This tray carries a survey boat's electronics inside the hull, 60 a year, and is lowered through a hatch opening of 420 x 674. From the centreline (x to port) and the front screws (y aft), M6 screws hold it at (±190; 0, 70) on bearers 32 wide that start at -150; it takes a computer (1.5 kg) at (-97; -122) with M4 screws at ±52, ±81, a processor (2.5 kg, 68 high) at (97; -112) with ±42, ±98.5, three small units at (0, 85, 154; 47) with M4 at ±29, ±29 and ±26 along y, and a board at (-110; 47) on M3 posts at 0, ±59 and ±29. A satellite receiver, 54 across with M4 ears 70 apart, sits at (0; -280) and must look over the computers through the plastic deck, and its 4 mm lead is tied at (0; -175, -65).

At 414 wide the sheet covers both bearers and still passes the hatch with 3 on each side. It is 3 mm 5052, which bends well and resists damp salt air, cut by laser with every hole in place.

The load hangs between bearers 380 apart, so the front and back edges are bent up 18. One such lip has 3 x 18³ / 12 = 1,458 mm⁴, twice the 729 mm⁴ of the whole flat sheet.

The receiver's perch grows out of the front lip: 92 wide, up to 100, then 90 forward. The processor's top is at 71, so the receiver sits 29 above it, and the metal serves as its ground plane.

Holes of 5.4 take clinched M4 nuts and those of 4.2 clinched standoffs, so units screw on from above. Pairs of slots take the lead's ties.

The part in FreeCAD (millimetres):

```python
"""Fore tray. Its front lip rises to a perch, the ground plane of the autopilot's GNSS receiver, above the computers.

y = 0 lies 50 aft of the front screws, and z = 0 is the tray's underside."""

import math

import FreeCAD as App
import Part
from FreeCAD import Vector

SIDES = (1, -1)
M6_CLEAR = 6.6
THRUSTER_X = 190
CORNER_R = 6
TRAY_T, TRAY_R, TRAY_LIP, TRAY_HALF = 3, 4, 18, 207
FORE_TRAY_Y, FORE_TRAY_SCREWS = (-280, 44), (-50, 20)
TIE_SLOT = (3, 6)
PILOT_TIES_Y = (-225, -115)
PERCH_W, PERCH_L, PERCH_H = 92, 90, 100
PILOT_GNSS_Y = -330
PILOT_GNSS_PITCH = 70
CLINCH_HOLE = 5.4
STANDOFF_D = 4.2
EAR = 12
COMPUTER = dict(at=(-97, -172), size=(170, 150, 55), screws=(-52, 52))
PROCESSOR = dict(at=(97, -162), size=(167, 185, 68), screws=(-42, 42))
RADIO = dict(at=(0, -3), size=(64, 46, 24), screws=(0,))
AUTOPILOT = dict(at=(85, -3), size=(94, 46, 18), screws=(0,))
RECEIVER = dict(at=(154, -3), size=(32, 40, 14), screws=(0,))
INSTRUMENT_BOARD = dict(at=(-110, -3), holes=[(x, e * 29) for x in (-59, 0, 59) for e in SIDES])
WIRE_D = 4


def section(corners):
    """A face on the YZ plane from its corners, each given as y, z and radius. The last corner is square."""
    points = [Vector(0, y, z) for y, z, _ in corners]
    edges, end = [], points[-1]
    for i, (_, _, r) in enumerate(corners):
        p = points[i]
        u = (points[i - 1] - p).normalize()
        v = (points[(i + 1) % len(points)] - p).normalize()
        start = p + u * r
        edges.append(Part.LineSegment(end, start).toShape())
        end = p + v * r
        if r:
            middle = p + (u + v) * (r * (1 - math.sqrt(0.5)))
            edges.append(Part.Arc(start, middle, end).toShape())
    return Part.Face(Part.Wire(edges))


def channel(left, right, height, thickness, radius):
    """The section of a channel that stands on its web, by its outside sizes."""
    a, b, outer = left + thickness, right - thickness, radius + thickness
    return section([(left, height, 0), (left, 0, outer), (right, 0, outer), (right, height, 0),
                    (b, height, 0), (b, thickness, radius), (a, thickness, radius), (a, height, 0)])


def extrude_both(face, amount):
    return face.translated(Vector(-amount, 0, 0)).extrude(Vector(2 * amount, 0, 0))


def unit_screws(unit):
    """Where a unit's screws stand on its tray."""
    return [(unit["at"][0] + x, unit["at"][1] + e * (unit["size"][1] + EAR) / 2) for x in unit["screws"] for e in SIDES]


def on_board(board, places):
    return [(board["at"][0] + x, board["at"][1] + y) for x, y in places]


FORE_NUTS = [place for unit in (COMPUTER, PROCESSOR, RADIO, AUTOPILOT, RECEIVER) for place in unit_screws(unit)]
FORE_POSTS = on_board(INSTRUMENT_BOARD, INSTRUMENT_BOARD["holes"])
FORE_TRAY_HOLES = [(M6_CLEAR, [(s * THRUSTER_X, y) for s in SIDES for y in FORE_TRAY_SCREWS]), (CLINCH_HOLE, FORE_NUTS), (STANDOFF_D, FORE_POSTS)]
PERCH_NUTS = [(s * PILOT_GNSS_PITCH / 2, PILOT_GNSS_Y) for s in SIDES]
FORE_TIES = {WIRE_D: [(0, y) for y in PILOT_TIES_Y]}


def holes(d, places, underside=0):
    """Cutters through a sheet whose underside is at the given height."""
    return [Part.makeCylinder(d / 2, 3 * TRAY_T, Vector(x, y, underside - TRAY_T)) for x, y in places]


def tie_slots(ties):
    """A slot on each side of each lead."""
    width, length = TIE_SLOT
    slots = []
    for d, places in ties.items():
        for x, y in places:
            for s in SIDES:
                corner = Vector(x + s * (d + width) / 2 - width / 2, y - length / 2, -TRAY_T)
                slot = Part.makeBox(width, length, 3 * TRAY_T, corner)
                upright = [e for e in slot.Edges if e.BoundBox.ZLength > TRAY_T]
                slots.append(slot.makeFillet(0.5, upright))
    return slots


tray = extrude_both(channel(*FORE_TRAY_Y, TRAY_LIP, TRAY_T, TRAY_R), TRAY_HALF)
lip_corners = [e for e in tray.Edges
               if abs(e.CenterOfMass.z - TRAY_LIP) < 0.01 and abs(abs(e.CenterOfMass.x) - TRAY_HALF) < 0.01]
tray = tray.makeFillet(CORNER_R, lip_corners)

front, tip = FORE_TRAY_Y[0], FORE_TRAY_Y[0] - PERCH_L
perch = extrude_both(section([(front, TRAY_LIP, 0), (front, PERCH_H - TRAY_T, TRAY_R), (tip, PERCH_H - TRAY_T, 0),
                              (tip, PERCH_H, 0), (front + TRAY_T, PERCH_H, TRAY_R + TRAY_T), (front + TRAY_T, TRAY_LIP, 0)]),
                     PERCH_W / 2)
perch_corners = [e for e in perch.Edges
                 if abs(e.CenterOfMass.y - tip) < 0.01 and abs(abs(e.CenterOfMass.x) - PERCH_W / 2) < 0.01]
perch = perch.makeFillet(CORNER_R, perch_corners)
tray = tray.fuse(perch).removeSplitter()

cutters = holes(CLINCH_HOLE, PERCH_NUTS, PERCH_H - TRAY_T)
for d, places in FORE_TRAY_HOLES:
    cutters += holes(d, places)
cutters += tie_slots(FORE_TIES)

result = tray.cut(cutters)
Part.show(result)
```
